We need the piece that joins the screw-in mandrel of a rivet nut tool to the spindle that pulls it. Take the rear face of the mandrel's collar as datum and measure rearward.

- The mandrel's M10 × 1 shank is 12 mm long, and its collar seats on your part.
- The spindle's M10 × 1 end comes forward to 13.7 mm.
- A lock nut on the spindle jams against your part at 25.2 mm.
- Everything spins and slides inside a fixed tube of 16.5 mm bore.

The pull is up to 14.5 kN at every setting, 100,000 times. Mandrels wear out, so users change them with spanners from the front, with the nose and that tube taken off. Expect oily hands and metal dust. Quantity: 6,000 a year.

Both neighbours have the same thread, so one M10 × 1 thread runs right through a plain bush 25.2 mm long. The 1.7 mm between the two screw ends lets the mandrel's collar seat before its shank can touch the spindle.

The outside is 15.5 mm, which leaves 0.5 mm all round in the tube. Two flats, 14 mm across and 7 mm long, are milled at the front, where a spanner reaches them once the nose and the tube are off. The section there is 103 mm² outside the thread, so 14.5 kN gives 141 MPa.

That repeated load and the spanner work call for 42CrMo4, turned, threaded and hardened. It is blackened, which hardly changes the thread's size. The end edges are broken by 0.3 mm.

CAD program (OpenSCAD, mm):

```openscad
// Holder.

$fn = 96;

PULL_THREAD = [10, 1];
HOLDER_D = 15.5;
HOLDER_L = 25.2;
HOLDER_AF = 14;
HOLDER_FLAT = 7;
CHAMFER = 0.3;

eps = 0.01;

module flats() {
    for (side = [1, -1])
        translate([0, side * (HOLDER_AF / 2 + 5), (HOLDER_FLAT - eps) / 2])
            cube([40, 10, HOLDER_FLAT + eps], center = true);
}

module bush() {
    r = HOLDER_D / 2;

    difference() {
        rotate_extrude()
            polygon([
                [0, 0],
                [r - CHAMFER, 0],
                [r, CHAMFER],
                [r, HOLDER_L - CHAMFER],
                [r - CHAMFER, HOLDER_L],
                [0, HOLDER_L]
            ]);

        translate([0, 0, -eps])
            cylinder(d = PULL_THREAD[0], h = HOLDER_L + 2 * eps);

        flats();
    }
}

bush();
```
